A 4 mm brake pin in a robot joint needs guiding, and its solenoid needs a seat. One design must fit all joint sizes. Datum: the pin's axis x = 0, outward positive; the aluminium plate below is z = 0.

A toothed star turns under the guide, out to x = 0.7 and up to z = 3. The pin stops it, and we expect a side blow of up to 1.3 kN at about z = 2. The solenoid is 15 mm across, seats at z = 20 and has an M8 × 0.75 nose 3.5 long. It must be in line with the pin within 0.1. An encoder ring reaches out to x = -3.5, its top at z = 15.6. A circuit board, at z = 16 or 17 by joint size, has a window 20 wide that begins at x = -8. The smallest plate is round, with a radius of 40.3 about x = -31, so it ends at x = 9.3; the housing's wall stands 2 further out. It is 4 thick and can be tapped M3.

Each arm has six: 18,000 a year.

Bore and solenoid thread have to be in line, so one piece holds both and they are cut in one set-up. Its side view is a constant section, and at 18,000 a year an extrusion gives that shape almost free. It is 6061-T6, sawn 18 mm wide, which leaves 1 mm each side in the board's window, then milled and hard anodised. The coat narrows the bore by about its own thickness, 0.03 to 0.05 mm, which would use up the pin's 0.03 mm of play. Bore and thread are therefore cut larger by what the coat takes, and the sizes in the program are those of the finished part.

The foot starts at x = 2.5, outside the star, and ends at 8.7, inside the smallest plate but for its two back corners, which overhang the round edge by 0.4 mm and clear the housing by 1.6 mm. From it a nose reaches over the star at z = 3.5, only 0.5 mm above it, so little of the pin stands free. Its reamed bore is 4.5 long. The blow gives 1,300 / (4 × 4.5) = 72 MPa on average. But it strikes 3.75 mm below the bore's middle, so the lower edge sees 1 + 6 × 3.75 / 4.5 = 6 times that, about 430 MPa. 6061-T6 yields at about 275 MPa, so that edge will give a little. How far the bore widens, and whether the pin still drops freely, has to be tested.

So short a bore also misses the 0.1 mm asked for between solenoid and pin: with 0.03 mm of play the pin leans by 0.03 × 25 / 4.5 = 0.17 mm at the top of its plunger, and can rub in the coil. For both reasons the nose must rise from z = 8 to 14, still 0.5 mm outside the encoder ring, while the screws' seats stay at 8. The bore is then 10.5 long. Its lower edge sees 1,300 / (4 × 10.5) × (1 + 6 × 6.75 / 10.5) = 150 MPa, well under yield, and the pin leans by 0.03 × 22 / 10.5 = 0.06 mm. That leaves 0.03 mm for the coil, so thread and seat must be true to the bore within that.

Above, a shelf from z = 16.2 to 20 clears the encoder ring by 0.6 mm and takes the solenoid's thread. Two pockets beside the upright web let M3 screws and their key reach the foot.

The part in build123d (millimetres):

```python
"""Pin guide. Holds the brake pin just above the star, leads the blow into the rear plate, and carries the solenoid over the encoder ring.
Bore, thread and seat are cut in one set-up, which keeps the coil within 0.1 of the bore's axis. The plunger has 0.15 of air in the coil,
but the pin's 0.03 of play in its 4.5 long bore lets the plunger's top, 25 above the bore's middle, lean by 0.17, so it can rub there."""

from dataclasses import dataclass
from math import hypot
from types import SimpleNamespace
from build123d import *

PITCH = {2: 0.4, 2.5: 0.45, 3: 0.5, 4: 0.7, 5: 0.8, 6: 1, 8: 1.25, 10: 1.5}
CLEAR = {2: 2.4, 3: 3.4, 4: 4.5, 5: 5.5, 6: 6.6, 8: 9}
PIN = SimpleNamespace(d=4, plunger=6, tail=2, pole=11, gap=0.5, play=0.03)
PIN_GUIDE = SimpleNamespace(nose=3, foot=2.5, back=8.7, under=3.5, h=8, w=18, screw_x=5.7, screws=(-6, 6), pocket=6, web=4.2, reach=6, deck=16.2, top=20)  # x outward from the pin
SOLENOID = SimpleNamespace(d=15, length=16, flats=14, thread=8, pitch=0.75, nose=3.5)
UP = (Align.CENTER, Align.CENTER, Align.MIN)


def above(z):
    return Plane((0, 0, z), (1, 0, 0), (0, 0, 1))


def broken(points):
    """An outline in which a corner (u, v, c) has a chamfer of c. A negative c is a radius, which is left to the sketch."""
    out = []
    for before, (u, v, *c), after in zip(points[-1:] + points[:-1], points, points[1:] + points[:1]):
        if not c or c[0] < 0:
            out.append((u, v))
            continue
        for q in (before, after):
            share = c[0] / hypot(q[0] - u, q[1] - v)
            out.append((u + (q[0] - u) * share, v + (q[1] - v) * share))
    return out


def outline(points, plane=Plane.XZ):
    with BuildSketch(plane) as sketch:
        Polygon(*broken(points), align=None)
        for u, v, c in (p for p in points if len(p) > 2 and p[2] < 0):
            fillet(sketch.vertices().sort_by_distance((u, v))[0], -c)
    return sketch.sketch


@dataclass
class Holes:
    """Like holes sunk into a face. kind: plain, tap or ream; sink: a counterbore's diameter and depth; mouth: the chamfer on its edge."""
    face: Plane
    spots: list
    d: float
    depth: float
    kind: str = "plain"
    blind: bool = False
    sink: tuple = None
    fine: float = None
    mouth: float = 0

    @property
    def pitch(self):
        return self.fine or PITCH[self.d]

    @property
    def drill(self):
        return {"plain": self.d, "ream": self.d - 0.2}.get(self.kind) or self.d - self.pitch

    @property
    def drill_depth(self):
        return self.depth + self.blind * (3 * self.pitch if self.kind == "tap" else 1 if self.kind == "ream" else 0)

    def places(self):
        """Where the screws' heads bear."""
        return [self.face.location * Pos(x, y, -self.sink[1] if self.sink else 0) for x, y in self.spots]

    def threads(self):
        ends = [[tuple(self.face.from_local_coords((x, y, z))) for z in (0, -self.depth)] for x, y in self.spots]
        return [{"male": False, "d": self.d, "pitch": self.pitch, "from": a, "to": b} for a, b in ends]


def drill(*patterns):
    for h in patterns:
        steps = [(h.d, h.depth), *([(h.drill, h.drill_depth)] if h.drill_depth > h.depth else []), *([h.sink] if h.sink else [])]
        for d, depth in steps:
            with BuildSketch(h.face) as circles:
                with Locations(*h.spots):
                    Circle(d / 2)
            extrude(circles.sketch, -depth, mode=Mode.SUBTRACT)
        if h.mouth:
            with Locations(h.face.offset(-h.mouth)), Locations(*h.spots):
                Cone(h.sink[0] / 2, h.sink[0] / 2 + h.mouth, h.mouth, align=UP, mode=Mode.SUBTRACT)


def foot_screws(block, **more):
    return Holes(above(block.h), [(block.screw_x, y) for y in block.screws], CLEAR[3], block.h, **more)


GUIDE_SCREWS = foot_screws(PIN_GUIDE)
GUIDE_BORE = Holes(above(PIN_GUIDE.h), [(0, 0)], PIN.d, PIN_GUIDE.h - PIN_GUIDE.under, "ream")
GUIDE_THREAD = Holes(above(PIN_GUIDE.top), GUIDE_BORE.spots, SOLENOID.thread, PIN_GUIDE.top - PIN_GUIDE.deck, "tap", fine=SOLENOID.pitch)


def overhang_section(block, *head):
    """A foot outside the brake star's circle, a nose over it, and what stands on top."""
    return broken([(block.foot, 0), (block.back, 0), *(head or [(block.back, block.h, 0.4)]), (-block.nose, block.h, 0.2), (-block.nose, block.under, 0.2), (block.foot, block.under)]), []


def pin_guide_section(stock=0):
    g = PIN_GUIDE
    return overhang_section(g, (g.back, g.top + stock), (-g.reach, g.top + stock), (-g.reach, g.deck, 0.4), (g.web, g.deck), (g.web, g.h))


def guide_pockets():
    """The lines that the round ends of the screws' pockets follow, out to the back and to the side."""
    return [[(x + PIN_GUIDE.pocket + 1, y), (x, y), (x, 2.2 * y)] for x, y in GUIDE_SCREWS.spots]


def extrusion(section, length, *holes):
    edge, hollows = section
    with BuildPart() as bar:
        extrude(outline(edge), length / 2, both=True)
        for hollow in hollows:
            extrude(outline(hollow), length / 2, both=True, mode=Mode.SUBTRACT)
        drill(*holes)
    return bar.part


with BuildPart() as guide:
    add(extrusion(pin_guide_section(), PIN_GUIDE.w, GUIDE_SCREWS, GUIDE_BORE, GUIDE_THREAD))
    for line in guide_pockets():
        with BuildSketch(above(PIN_GUIDE.h)):
            Polygon(*line, align=None)
            offset(amount=PIN_GUIDE.pocket / 2)
        extrude(amount=PIN_GUIDE.top, dir=(0, 0, 1), mode=Mode.SUBTRACT)

result = guide.part
```
